A patient's bare foot rests for hours against the padded footplate of a knee exerciser, and the pad needs a skin that can be wiped clean between patients. Measured from the plate's back face, the aluminium plate is 4 mm thick, 260 mm long and 97 mm wide, with corner radii of 42 mm at the toe and 15 mm at the heel; an 18 mm layer of soft foam lies on it, set in 4.5 mm all round, with square edges. The foot pushes with up to 150 N, straps pull at the skin, and 500 footplates are built a year.

The foam soaks up liquid, so the skin has to enclose its face and sides in one piece, with no seam where the foot lies. It is imitation leather, 1.5 mm thick, warmed and drawn over a former of the pad's shape. Loose sheet would pleat at the corners.

The skin is a shallow tray, 263 × 100 mm outside and 23.5 mm deep. Its sides run down past the foam and over the plate's 4 mm edge, to end level with the back. There it is glued to metal, which holds the straps' pull better than foam would.

The upper rim is rounded, 8.5 mm outside and 7 mm inside, so that no hard edge meets the foot. The foam's inset leaves room for this rounding: its square edge is pressed in by only about 0.5 mm.

CAD program (CadQuery, mm):

```python
"""Sole cover."""

import cadquery as cq

SOLE_FROM, SOLE_TO, SOLE_W, SOLE_T, TOE_R, SOLE_HEEL_R = -28, 232, 97, 4, 42, 15
FOAM_T = 18
SKIN_T = 1.5
PAD_ROUND = 7


def pad_body(grow, below=0):
    return (
        cq.Workplane("XY", origin=((SOLE_FROM + SOLE_TO) / 2, 0, -below))
        .box(
            SOLE_TO - SOLE_FROM + 2 * grow,
            SOLE_W + 2 * grow,
            below + SOLE_T + FOAM_T + grow,
            centered=(True, True, False),
        )
        .edges("|Z").edges(">X").fillet(TOE_R + grow)
        .edges("|Z").edges("<X").fillet(SOLE_HEEL_R + grow)
        .faces(">Z").edges().fillet(PAD_ROUND + grow)
    )


cover = pad_body(SKIN_T).cut(pad_body(0, 1))

result = cover
```
